A mower's shell stands on four flexible posts, and each needs a cover that keeps grass and water off its coil spring. Zero is the top of the fixed flange at the post's foot. Above it stands a neck 19.2 mm across and 3 mm high, under a bead of 21 mm. At the top is a moving disc, 19 mm across, from 25.3 to 26.3 mm, with a 15 mm shoulder above it. The spring between them is 14 mm across. In a collision the disc tilts by 27° in any direction about a point 15.4 mm up; when the shell is lifted it rises by 8 mm. The cover must follow both without coming off, and with so little force that the lift is still felt by a sensor. Outdoors, wet, 120,000 a year.

The cover has to give way easily, so it is a folded EPDM sleeve with a wall of only 1 mm. Three folds of 6 mm pitch run between 9 and 14 mm radius. Along the folds the wall is about 45 mm long for a span of 24, so both the 8 mm lift and the tilt are taken by unfolding. I estimate 4 N over the full lift, still to be tested.

That force tries to pull the ends off, so both are hooked. The foot is a thick ring, 3 mm tall and 18.2 mm inside, stretched onto the 19.2 mm neck and caught under the bead. At the top a lip turns inward over the disc and closes on the 15 mm shoulder with 0.4 mm of stretch on the radius. No clamps are needed.

The folds stay 1.5 mm clear of the straight spring. The boot is pressed round a core and blown off it, which stretches the inner folds by nearly 60 %, so the rubber must be a soft grade.

The 4 N are the rubber's alone. The post is closed under the flange, so without a vent the lift would add about 3.4 cm³ to some 11 cm³ of trapped air, and the suction, up to 24 kPa on 4.2 cm², would add up to 10 N. That could keep the lift from the sensor. So the boot has a 1.5 mm vent hole through the underside of its lowest fold, between the corners that bend. In a lift of 0.3 s the air comes in through it at under 0.1 kPa, which costs about 0.04 N at most. The hole faces down, where mud is least likely to plug it. Water that gets in gathers beside it; a drop can hang in so small a hole, but 0.2 kPa pushes it out when the folds close again. The hole is punched after moulding, because the boot is blown off its core with air.

The model, in build123d:

```python
"""Post boot. Both ends are hooked and stretched on, so that the folds open when the shell is lifted.

Heights are the mower's: z = 174.5 (LID_Z + WALL) is the top of the fixed flange, the brief's zero.
The cap is the fixed part with flange, neck and bead; the stud is the moving one, with the disc (its rim) and the shoulder (its seat).
"""

import math
from build123d import *

SIDES = (-1, 1)
WALL = 2.5
LID_Z = 172
POST_SPRING_Z = (180, 199.8)
BOOT_WALL, BOOT_STRETCH, BOOT_FOLDS, BOOT_PITCH, BOOT_FOLD_R = 1, 0.4, 3, 6, (9, 14)
BOOT_FOOT_R, BOOT_BEAD_R, BOOT_BEAD_Z = 9.1, 10.5, LID_Z + WALL + 3  # the boot's foot hooks under this bead on the cap
STUD_RIM_R, STUD_RIM_Z, STUD_SEAT_R = 9.5, POST_SPRING_Z[1] + 1, 7.5  # the boot's lip lies on the stud's rim and seals round the seat
BOOT_VENT_D, BOOT_VENT_R = 1.5, 12.3  # a hole through the underside of the lowest fold, and its distance from the axis: it lets air in when the shell is lifted


def outline(points):
    """A closed wire through corners (u, v), or (u, v, radius) where they are rounded."""
    corners, arcs = [Vector(p[0], p[1]) for p in points], []
    for i, p in enumerate(corners):
        a, b = (corners[i - 1] - p).normalized(), (corners[(i + 1) % len(corners)] - p).normalized()
        radius, half = points[i][2] if len(points[i]) > 2 else 0, math.radians(a.get_angle(b)) / 2
        back = radius / math.tan(half)
        arcs.append((p + a * back, p + (a + b).normalized() * (radius / math.sin(half) - radius), p + b * back) if radius else (p,))
    edges = []
    for arc, after in zip(arcs, arcs[1:] + arcs[:1]):
        edges += [Edge.make_three_point_arc(*arc)] if len(arc) > 1 else []
        edges.append(Edge.make_line(arc[-1], after[0]))
    return Wire(edges)


def grown(points, by):
    """The corners of an anticlockwise outline, moved outward; the radii follow."""
    out = []
    for before, p, after in zip(points[-1:] + points[:-1], points, points[1:] + points[:1]):
        a, b = Vector(p[0] - before[0], p[1] - before[1]).normalized(), Vector(after[0] - p[0], after[1] - p[1]).normalized()
        shift = Vector(a.Y + b.Y, -a.X - b.X) * (by / (1 + a.dot(b)))
        out.append((p[0] + shift.X, p[1] + shift.Y, *(max(r + math.copysign(1, a.cross(b).Z) * by, 0.3) for r in p[2:])))
    return out


def oblong(x0, x1, y0, y1, radius=0):
    return [(x, y, radius)[:3 if radius else 2] for x, y in ((x0, y0), (x1, y0), (x1, y1), (x0, y1))]


def sketch(points, level=0.0, grow=0.0, on=Plane.XY):
    return Face(outline(grown(points, grow) if grow else points)).moved(on.offset(level).location)


def profile(*points):
    """A sketch of (r, z) corners, to revolve about z."""
    return sketch(list(points), on=Plane.XZ)


def skin_of(line, thick):
    """The corners of a wall of even thickness about an open line, rounded at its folds."""
    points, sides = [Vector(p) for p in line], ([], [])
    ways = [(b - a).normalized() for a, b in zip(points, points[1:])]
    for p, a, b in zip(points, ways[:1] + ways, ways + ways[-1:]):
        for side, sign in zip(sides, SIDES):
            q = p + Vector(a.Y + b.Y, -a.X - b.X) * (sign * thick / 2 / (1 + a.dot(b)))
            side.append((q.X, q.Y, thick * 0.8) if sign * a.cross(b).Z > 1e-6 else (q.X, q.Y))
    return sides[0] + sides[1][::-1]


def boot_folds():
    """The middle line of the boot's wall, from the cap to the stud."""
    (inner, outer), half = BOOT_FOLD_R, BOOT_WALL / 2
    start, foot, neck, lip = BOOT_BEAD_Z + 1, BOOT_BEAD_R - BOOT_STRETCH + half, STUD_RIM_R - BOOT_STRETCH + half, STUD_RIM_Z + half
    line = [(foot, BOOT_BEAD_Z), (foot, start)]
    for z in (start + k * BOOT_PITCH for k in range(BOOT_FOLDS)):
        line += [(outer, z + 1), (outer, z + BOOT_PITCH / 2), (inner, z + BOOT_PITCH / 2 + 1), (inner, z + BOOT_PITCH)]
    return [*line[:-2], (neck, line[-1][1] - 1), (neck, lip), (STUD_SEAT_R - BOOT_STRETCH, lip)]


with BuildPart() as boot:
    revolve(profile(*skin_of(boot_folds(), BOOT_WALL)), Axis.Z)
    revolve(profile(*oblong(BOOT_FOOT_R, BOOT_BEAD_R - BOOT_STRETCH + BOOT_WALL, LID_Z + WALL, BOOT_BEAD_Z)), Axis.Z)
    add(Solid.make_cylinder(BOOT_VENT_D / 2, 3, Plane((-BOOT_VENT_R, 0, BOOT_BEAD_Z))), mode=Mode.SUBTRACT)  # punched after moulding

result = boot.part
```
